- Closes the eye end of an endoscope's dry chamber and carries the rear window.
- Datum: arm's flange; plus is toward the eye.
- Housing: bore Ø9, widening to Ø9.6 from 33.0 to its end at 33.8.
- Collar: Ø11.5 inside, floor at 35.6 with a Ø8.1 hole. It presses this piece toward the housing.
- Seals: an O-ring 7.2 × 1 in the housing's bore, and an O-ring 8 × 1 round this piece between 37.3 and 38.1.
- Window: sapphire Ø6 × 1 with a metallised rim, outer face at 39.6, Ø5 clear. Its joint must be vapour-tight.
- Lens carrier: Ø5.8 neck, comes to 37.5.
- Spring: outer Ø7.6, wire 0.5, pushes with up to 3.6 N on a face at 30.5.
- Removed at service. Steam at 134 °C. 400 pieces made a year.

The window is soldered in by its metallised rim, as solder stops vapour where cement would not. Stainless 316 takes that solder only once the window's seat is plated with nickel and then gold; on bare steel the oxide film keeps solder from wetting, and the joint would leak. The whole piece is turned.

A plug of Ø8.96 enters the housing. Its groove, Ø7.4 and 1.5 mm wide, squeezes the O-ring to 0.8 mm, or 20%, which suits a seal that never moves. A wall of 0.6 mm remains under the groove. The plug's front face is the spring's seat.

The Ø11.3 flange, 1.8 mm thick, is gripped between the housing's end and the collar's floor, so the length is set metal to metal and not by rubber. From it a Ø8 nose passes the collar and carries the second O-ring.

The Ø6.2 bore clears the carrier's neck by 0.2 mm a side and ends at 37.8, 0.3 mm beyond its travel. A lip 0.8 mm thick with a Ø5 hole supports the window, which has 0.05 mm of solder round it.

The part in CadQuery (millimetres):

```python
"""Window holder."""

import cadquery as cq

PLAY, GAP, BREAK = 0.04, 0.1, 0.2           # running fit, clearance, edge break
GLAND_W = 1.5
SQUEEZED = 0.8
SOLDER = 0.05
LIP_T = 0.8
REAR_WINDOW_D, REAR_WINDOW_T = 6, 1
RING_L = 28.8
END_FLOAT = 0.2
COLLAR_L = 2.5
CUP_L = 9.2
DISH_DEEP = 1.3
HOUSING_BORE = 9
HOUSING_L = 33.8
HOLDER_FROM, HOLDER_BORE, HOLDER_SEAL_AT = 30.5, 6.2, 31.2              # steel mount of the rear window
HOLDER_D, HOLDER_FLANGE_T, HOLDER_NOSE_D, HOLDER_HOLE = 11.3, 1.8, 8, 5
COLLAR_AT = RING_L + 2 * END_FLOAT
CUP_AT = COLLAR_AT + COLLAR_L
HOLDER_END = CUP_AT + CUP_L - DISH_DEEP


def broken(d, z0, z1, first=BREAK, last=BREAK):
    """Rows of a round from z0 to z1 with chamfered ends; negative chamfers open a bore's mouths."""
    rows = [(d - 2 * first, z0), (d, z0 + abs(first)), (d, z1 - abs(last)), (d - 2 * last, z1)]
    return list(dict.fromkeys(rows))


def plain(d, z0, z1):
    return [(d, z0), (d, z1)]


HOLDER_OUT = [*broken(HOUSING_BORE - PLAY, HOLDER_FROM, HOUSING_L, last=0), *broken(HOLDER_D, HOUSING_L, HOUSING_L + HOLDER_FLANGE_T, GAP, GAP),
              *broken(HOLDER_NOSE_D, HOUSING_L + HOLDER_FLANGE_T, HOLDER_END, 0, GAP)]
HOLDER_GLAND_D, HOLDER_FLOOR = HOUSING_BORE - 2 * SQUEEZED, HOLDER_END - REAR_WINDOW_T - LIP_T
REAR_SEAT = plain(REAR_WINDOW_D + 2 * SOLDER, HOLDER_END - REAR_WINDOW_T, HOLDER_END)
HOLDER_IN = [*plain(HOLDER_BORE, HOLDER_FROM, HOLDER_FLOOR), *plain(HOLDER_HOLE, HOLDER_FLOOR, HOLDER_FLOOR + LIP_T), *REAR_SEAT]

gland = (
    cq.Workplane("XY", origin=(0, 0, HOLDER_SEAL_AT))
    .circle(HOLDER_D / 2)
    .circle(HOLDER_GLAND_D / 2)
    .extrude(GLAND_W)
)

holder = (
    cq.Workplane("XZ")
    .polyline([(d / 2, z) for d, z in HOLDER_OUT + HOLDER_IN[::-1]])
    .close()
    .revolve(360, (0, 0), (0, 1))
    .cut(gland)
)

result = holder
```
